Two pivots of a lifting arm each turn on a pair of ball bearings, one in each side of a hollow boom. This part sits on the pin between them.

- Pin: 20 mm, pushed in last, through bearings and spacer.
- Bearings: 20 x 42 x 16 mm, inner ring 27 mm across. Inner rings must end up 54 mm apart.
- Behind each bearing is a 35 mm bore, 1.8 mm long, whose outward shoulder faces are 53.6 mm apart. The outer rings must not be pulled against these.
- Bolts in the pin's ends clamp the stack with up to 25 kN.
- A 16 mm hose runs along the boom in its middle plane, with its centre 21 mm from the pin's axis.
- Nobody can reach in to hold the part while the pin enters.
- 240 a year.

This is a strut for the inner rings, turned from free-cutting steel. Its 54 mm length is 0.4 mm more than the distance between the shoulders, so the clamp closes on the spacer and never through the balls.

Each end has a 34.2 mm collar, 5 mm long. It rests in the 35 mm bore and holds the part near enough to centre for the pin to find the 20.5 mm hole. A 26 mm nose, 0.7 mm long, stands ahead of the collar, so that only the inner ring is touched.

Between the collars the part is cut down to 25 mm. The hose comes within 13 mm of the pin's axis and the waist reaches 12.5 mm; a full-width spacer would block it. The waist keeps 161 mm² of steel, so 25 kN gives 155 MPa.

The part in build123d (millimetres):

```python
"""Bearing spacer."""

from build123d import *

LEAD = 0.5  # lead-in chamfer
TUBE_W = 50
CHEEK_T = 18
SEAT_T = 16
CHEEK_OUT = TUBE_W / 2 + CHEEK_T
BEARING_IN = CHEEK_OUT - SEAT_T
SPACER_D = 25
SPACER_BORE = 20.5
COLLAR_D, COLLAR_L, NOSE_D, NOSE_L = 34.2, 5, 26, 0.7  # a spacer's collar rests in the cheek's shoulder until the pin is in, and its nose bears on the inner ring


def half_section(outside, inside=None, start=0, lead=LEAD):
    """Half section of a turned piece. outside, inside: steps (diameter, length) along z; every outer corner gets a lead-in."""
    def run(steps):
        z, points = start, []
        for d, length in steps:
            points += [Vector(d / 2, z), Vector(d / 2, z := z + length)]
        return points
    rim = run(outside)
    corners = rim + (run(inside) if inside else [Vector(0, start), Vector(0, rim[-1].Y)])[::-1]
    points = []
    for before, at, after in zip(corners[-1:] + corners, corners, corners[1:] + corners[:1]):
        back, on = before - at, after - at
        size = round(min(lead, 0.4 * back.length, 0.4 * on.length), 2)
        points += [at + back.normalized() * size, at + on.normalized() * size] if at.X and size > 0.05 and on.cross(back).Z > 0 else [at]
    with BuildSketch(Plane.XZ) as section:
        Polygon(*points, align=None)
    return section.sketch


def outline(*points, plane=Plane.XZ):
    with BuildSketch(plane) as section:
        Polygon(*points, align=None)
    return section.sketch


def stepped(steps, bore, lead=0.3, start=0):
    with BuildPart() as part:
        revolve(half_section(steps, [(bore, sum(length for _, length in steps))], start, lead), Axis.Z)
    return part.part


def collared(length):
    return stepped([(NOSE_D, NOSE_L), (COLLAR_D, length - 2 * NOSE_L), (NOSE_D, NOSE_L)], SPACER_BORE, lead=0.2)


low, high = NOSE_L + COLLAR_L, 2 * BEARING_IN - NOSE_L - COLLAR_L
with BuildPart() as part:
    add(collared(2 * BEARING_IN))
    revolve(outline((SPACER_D / 2, low), (COLLAR_D, low), (COLLAR_D, high), (SPACER_D / 2, high)), Axis.Z, mode=Mode.SUBTRACT)

result = part.part
```
